Round the mouth of a dog ball launcher, this part ties two half shells together and covers their edge and that of the funnel inside them, while leaving an opening at least 160 mm wide for the ball. Measured from the centre of the mouth, with z up along its axis, the shells end at radius 108.5 mm and z 0 and carry a collar of radius 104.8 mm, 2.7 mm high, with four barbs about 8.5 mm long round the edge that stand out 0.8 mm and are fullest from z 1.4 to 1.7; the funnel's edge lies between radii 97 and 100 mm with its top at z 1.9. Dogs will bump and lick it, and 30,000 are needed a year.

The ring must pass over barbs and then hold, so it needs a material that stretches a little and springs back. ABS does. Its groove is 0.8 mm deep on a 104.9 mm radius, a stretch of 0.8%.

The same groove is an undercut in the mould. I give its lower flank a 40 deg slope, so that a stripper can push the ring off its core without a collapsing tool. The slope also lets the ring be pulled off for service.

The groove runs all the way round, so the ring fits in any position. Its outer edge is flush with the shells at 108.5 mm and rounds over at the top, where a dog's muzzle meets it.

On the inside a skirt hangs to z −1.6, 3.5 mm below the funnel's edge. Balls and drips therefore pass into the funnel and not behind it. The skirt's back leans outward, which leaves the ring free to swell as it comes off the core. The clear opening is 184 mm.

CAD program (CadQuery, mm):

```python
"""Rim ring."""

import math
import cadquery as cq

GAP = 0.2  # between mouldings
DRAFT = 1
RIM_R = 108.5
COLLAR_R, COLLAR_H = 104.8, 2.7  # carries the rim ring
BEAD = 0.8
CATCH = BEAD / math.tan(math.radians(40))  # the catch's rise: at 40 deg the ring strips off its core


def lean(height, angle=DRAFT):
    return height * math.tan(math.radians(angle))


seat = COLLAR_R + 0.1
land = (RIM_R - lean(1.2), 1.4)
s, c = math.sin(math.radians(DRAFT)), math.cos(math.radians(DRAFT))
shoulder = (land[0] - 3.3 * (c + s), land[1] + 3.3 * (c - s))  # a quarter turn of radius 3.3

ring = (
    cq.Workplane("XZ")
    .moveTo(RIM_R, GAP)
    .lineTo(*land)
    .tangentArcPoint(shoulder, relative=False)
    .lineTo(97.5, 4.5)
    .threePointArc((94.8, 3.4), (93.4, 1.2))
    # the skirt's back leans further than the catch, so that the ring is free to swell as it leaves its core
    .polyline([(92.2, -1.6), (93, -1.6), (96.8, COLLAR_H), (seat, COLLAR_H + GAP),
               (seat + BEAD, 1.8), (seat + BEAD, 0.5 + CATCH), (seat, 0.5), (seat, 0.3), (seat + 0.1, GAP)],
              includeCurrent=True)
    .close()
    .revolve(360, (0, 0), (0, 1))
)

result = ring
```
